Design the gear that lifts a mast by its rack. The rack is module 2 with a 20 degree pressure angle and 19.05 mm wide; its mid-plane lies 20 mm from the shoulder of the gearbox shaft. That shaft is 22 mm in diameter and 29 mm long beyond the shoulder, with a 6 x 6 x 25 mm key and an M6 thread in its end. The mast must travel at 450 mm/s while the shaft turns at no more than 100 rpm. Lifting takes 1,120 N while the mast speeds up, for which the shaft gives 64 N m; the peak at the teeth is 2,100 N. It reverses several times a minute, indoors. Yearly need is 20.

Speed sets the smallest gear: 450 mm/s at 100 rpm needs at least 43 teeth of module 2. Torque sets the largest: 64 N m over 1,120 N allows a radius of 57 mm. I take 46 teeth, a pitch diameter of 92 mm, which turns at 93 rpm.

The rim is 20 mm wide, slightly more than the rack. At 2,100 N the tooth root sees about 2,100 / (19.05 x 2 x 0.4) = 138 N/mm², which C45 carries without hardening. The teeth are thinned by 0.1 mm for backlash.

A hub 44 mm across and 10 mm long puts the rim in line with the rack. It also lengthens the bore to 30 mm, so the 25 mm key is held over its full length. The shaft ends 1 mm short, and an end washer can clamp the gear against the shoulder. The blank is turned, hobbed, keyed and blackened; one face has a shallow ring recess.

The model, in FreeCAD:

```python
"""Pinion."""

import math
import FreeCAD as App
import Part
from FreeCAD import Vector

KEY_PLAY = 0.04
LEAD_IN = 0.5
GEARBOX_SHAFT = 22
MODULE = 2
PINION_TEETH = 46
BACKLASH = 0.1
PINION_W = 20
PINION_HUB = (44, 10)
PINION_RECESS = (58, 12.7, 1.5)  # a ring in its face: diameter, width, depth


def block(x0, x1, y0, y1, z0, z1):
    return Part.makeBox(x1 - x0, y1 - y0, z1 - z0, Vector(x0, y0, z0))


def disc(d, z0, z1):
    return Part.makeCylinder(d / 2, z1 - z0, Vector(0, 0, z0))


def key_size(shaft):
    """DIN 6885: width, and the radii of the shaft's and the hub's keyway floors."""
    w, sunk = (6, 3.5) if shaft > 17 else (5, 3)
    return w, shaft / 2 - sunk, shaft / 2 - sunk + w + 0.3


def keyed_bore(shape, shaft, length):
    w, _, roof = key_size(shaft)
    shape = shape.cut(disc(shaft, 0, length))
    return shape.cut(block(0, roof, -(w + KEY_PLAY) / 2, (w + KEY_PLAY) / 2, 0, length))


pitch = MODULE * PINION_TEETH / 2
base, root, tip = pitch * math.cos(math.radians(20)), pitch - 1.25 * MODULE, pitch + MODULE


def flank(r, side):
    involute = [math.tan(a) - a for a in (math.radians(20), math.acos(base / r))]
    turn = (math.pi * MODULE / 2 - BACKLASH) / (2 * pitch) + involute[0] - involute[1]
    return Vector(r * math.cos(turn), side * r * math.sin(turn), PINION_HUB[1])


# one tooth and the gap after it
step = 360 / PINION_TEETH
half = math.radians(step / 2)
gap_middle = Vector(root * math.cos(half), root * math.sin(half), PINION_HUB[1])
next_tooth = App.Rotation(Vector(0, 0, 1), step).multVec(flank(root, -1))
tooth = [
    Part.Arc(flank(root, -1), flank(pitch - MODULE / 4, -1), flank(tip, -1)).toShape(),
    Part.Arc(flank(tip, -1), Vector(tip, 0, PINION_HUB[1]), flank(tip, 1)).toShape(),
    Part.Arc(flank(tip, 1), flank(pitch - MODULE / 4, 1), flank(root, 1)).toShape(),
    Part.Arc(flank(root, 1), gap_middle, next_tooth).toShape(),
]
outline = Part.Wire([
    edge.rotated(Vector(0, 0, 0), Vector(0, 0, 1), i * step)
    for i in range(PINION_TEETH)
    for edge in tooth
])
p = Part.Face(outline).extrude(Vector(0, 0, PINION_W))

ring, wide, deep = PINION_RECESS
top = PINION_HUB[1] + PINION_W
p = p.cut(disc(ring + wide, top - deep, top).cut(disc(ring - wide, top - deep, top)))
p = p.fuse(disc(PINION_HUB[0], 0, PINION_HUB[1])).removeSplitter()
p = keyed_bore(p, GEARBOX_SHAFT, top)
p = p.cut(Part.makeCone(GEARBOX_SHAFT / 2 + LEAD_IN, GEARBOX_SHAFT / 2, LEAD_IN))

result = p
Part.show(result)
```
